Users of a robot gripper bolt a camera above it or a handle below it. This part gives them threads at the rear end of the gripper's actuator. Datum: the centre of the actuator's rear face; z forward along its body, y up.

- Actuator: Ø56. Four M3 threads on a 38 mm circle at 45°, 135° and so on. Its sockets, 15 mm wide, open at top and bottom.
- A wrist disc is screwed on behind, through this part. Two Ø3 pins at (±19, 0) stand 5.5 mm out of the actuator and must still enter the disc by 2 mm.
- Accessories: M3 at x = ±23.5, z = 4.2, on flats at y = 28 and y = −28.
- Loads: a 200 g camera; the gripper's 2.5 N m bending passes through the clamped joint.
- 400 a year.

The pins leave room for at most 3.5 mm between actuator and disc, so the clamped plate is 3 mm thick. That is too thin for an M3 thread in its edge. Four horns therefore rise 7 mm from its corners and reach forward round the actuator, 0.2 mm off its body, with the accessory threads in them.

The horns end 11 mm either side of the middle. The 22 mm gap keeps the 15 mm sockets free, above and below.

The outline is 56 mm square, which puts the flats at ±28. At the sides it is cut back to the actuator's round shape between the horns. Holes for screws and pins are all Ø3.4: the pins pass through to centre the disc and don't have to fit here as well. A Ø31.6 opening lightens the plate.

It is milled from 6061-T6 in two set-ups, and the edge threads are cut in a jig. The horns' sides carry four more M3 threads.

The part in build123d (millimetres):

```python
"""Rear saddle. Z = 0 is the plate's rear face, 3 mm behind the actuator's rear face."""

from math import cos, radians, sin
from build123d import *

M3, TAP_DRILL, CLEAR = 3, 2.5, 3.4
THREAD_DEEP, RUNOUT = 7.5, 1.5  # blind threads
SMALL_R = 28
REAR_PCD, REAR_ANGLES = 38, range(45, 360, 90)
REAR_PINS = (90, 270)
WINDOW_R = 2.2
SADDLE, SADDLE_T, HORN_H, HORN_FROM = 56, 3, 7, 18.5
SADDLE_HOLE = 31.6
DOWN = (Align.CENTER, Align.CENTER, Align.MAX)


def polar(r, angle):
    return r * cos(radians(angle)), r * sin(radians(angle))


def circle_of(d, angles, z=0, turn=0):
    """Places on a bolt circle."""
    return [Pos(*polar(d / 2, a + turn), z) for a in angles]


def facing(origin, way):
    """A place on a face whose outward normal is way."""
    return Location(Plane(origin, z_dir=way))


def drill(places, d, depth):
    with Locations(*places):
        Cylinder(d / 2, depth, align=DOWN, mode=Mode.SUBTRACT)


def tap(places, depth=THREAD_DEEP):
    drill(places, M3, depth)
    drill(places, TAP_DRILL, depth + RUNOUT)


def saddle():
    """A plate on the gripper actuator's face with four horns round its body, tapped for camera mount and handle."""
    top = SADDLE_T + HORN_H
    with BuildPart() as p:
        with BuildSketch() as s:
            Rectangle(SADDLE, SADDLE)
            Rectangle(SADDLE, 2 * HORN_FROM, mode=Mode.SUBTRACT)
            Circle(SMALL_R - 0.1)
            fillet(s.vertices().filter_by(lambda v: abs(v.X) < SADDLE / 2 - 1), WINDOW_R)
        extrude(amount=SADDLE_T)
        with BuildSketch(Plane.XY.offset(SADDLE_T)):
            Rectangle(SADDLE, SADDLE)
            Rectangle(SADDLE, 2 * HORN_FROM, mode=Mode.SUBTRACT)
            Rectangle(22, SADDLE, mode=Mode.SUBTRACT)
            Circle(SMALL_R + 0.2, mode=Mode.SUBTRACT)
        extrude(amount=HORN_H)
        corners = [(a, b) for a in (1, -1) for b in (1, -1)]
        tap([facing((a * 23.5, b * SADDLE / 2, top - 2.8), (0, b, 0)) for a, b in corners], 5)
        tap([facing((a * SADDLE / 2, b * 24.5, 3.2), (a, 0, 0)) for a, b in corners], 5)
    return p.part


with BuildPart() as p:
    add(saddle())
    drill([Pos(0, 0, SADDLE_T)], SADDLE_HOLE, SADDLE_T)
    drill(circle_of(REAR_PCD, [*REAR_ANGLES, *REAR_PINS], SADDLE_T, 90), CLEAR, SADDLE_T)

result = p.part
```
